- Marks the earthing point on the front of an outdoor switchgear box, so that a fitter finds it at a glance.
- Datum: the axis of an M12 bolt. The tag lies on the flat end of a stainless boss, 20 mm in diameter, which stands 22 mm off the wall.
- The user's cable lug and a 24 mm washer are clamped on top of it, so earth-fault current passes through the tag's thickness.
- It must stay visible beside the washer.
- Rain and sun, −40 to 40 °C, no upkeep.
- 1,200 a year.

The tag sits in the current path and under a tightened M12 bolt, so I treat it as a washer first and a sign second. Stainless 304, 1 mm thick, matches the boss: no corrosion couple, and it won't creep and slacken the bolt as a plastic label would.

The eye is 20 mm across, like the boss, with a 12.5 mm hole. From there the outline tapers to a 5 mm radius centred 27 mm out, so the tip lies 32 mm from the bolt's axis. The washer hides the first 12 mm and leaves 20 mm in view.

It is laser-cut flat and painted red. Both faces are masked out to 15 mm from the bolt's axis, because paint there would insulate the joint, and the washer and lug reach past the eye. That leaves 17 mm of red in view.

Red alone doesn't say earth: without a symbol the tag would be a plain red pointer. So it carries the protective-earth symbol (IEC 60417-5019), 10 mm across and centred 22 mm from the bolt's axis. That keeps it 5 mm clear of the washer, 2 mm clear of the masked ring and 0.9 mm inside the tapering edges.

The symbol is engraved by laser after painting, through the red and 0.1 mm into the steel, so it still reads if the sun fades the paint. The bare lines are stainless and need no paint. The tag is fitted with the symbol outward, pointing down to the left, 40° from straight down; the symbol is turned on the tag so that it stands upright there.

The part in FreeCAD (millimetres):

```python
"""Earth tag."""

import math
import FreeCAD as App
import Part
from FreeCAD import Vector


def polar(radius, angle, about):
    return Vector(about[0] + radius * math.cos(math.radians(angle)), about[1] + radius * math.sin(math.radians(angle)), 0)


def heading(a, b):
    return math.degrees(math.atan2(b[1] - a[1], b[0] - a[0]))


TAG_T = 1
EARTH_TAG_L = 27
SYMBOL_D, SYMBOL_X, SYMBOL_LINE, SYMBOL_DEPTH = 10, 22, 0.8, 0.1
SYMBOL_TURN = -230  # the fitted tag points down to the left, at 230 degrees, and the symbol stands upright


def hull(*discs):
    """The outline that a band takes round discs (centre, radius), listed anticlockwise."""
    touches = []
    for (a, ra), (b, rb) in zip(discs, [*discs[1:], discs[0]]):
        out = heading(a, b) - math.degrees(math.acos((ra - rb) / math.dist(a, b)))
        touches.append((polar(ra, out, a), polar(rb, out, b), out, b, rb))
    edges = []
    for (start, end, out, centre, radius), following in zip(touches, [*touches[1:], touches[0]]):
        middle = polar(radius, out + (following[2] - out) % 360 / 2, centre)
        edges.append(Part.LineSegment(start, end).toShape())
        edges.append(Part.Arc(end, middle, following[0]).toShape())
    return Part.Face(Part.Wire(edges))


def earth_symbol():
    """Protective earth, IEC 60417-5019: a ring round a stem and three bars, with its top toward +y."""
    r, half = SYMBOL_D / 2, SYMBOL_LINE / 2
    ring = Part.makeCylinder(r, TAG_T).cut(Part.makeCylinder(r - SYMBOL_LINE, TAG_T))
    stem = Part.makeBox(SYMBOL_LINE, 3.2, TAG_T, Vector(-half, 0, 0))
    bars = [Part.makeBox(width, SYMBOL_LINE, TAG_T, Vector(-width / 2, y - half, 0)) for width, y in ((6, 0), (4, -1.4), (2, -2.8))]
    return Part.makeCompound([ring, bars[0].fuse(stem).removeSplitter(), *bars[1:]])


tag = hull(((0, 0), 10), ((EARTH_TAG_L, 0), 5)).extrude(Vector(0, 0, TAG_T))
tag = tag.cut(Part.makeCylinder(12.5 / 2, TAG_T))

# Engraved in the outer face, after painting
symbol = earth_symbol()
symbol.rotate(Vector(0, 0, 0), Vector(0, 0, 1), SYMBOL_TURN)
symbol.translate(Vector(SYMBOL_X, 0, TAG_T - SYMBOL_DEPTH))
tag = tag.cut(symbol)

result = tag
Part.show(result)
```
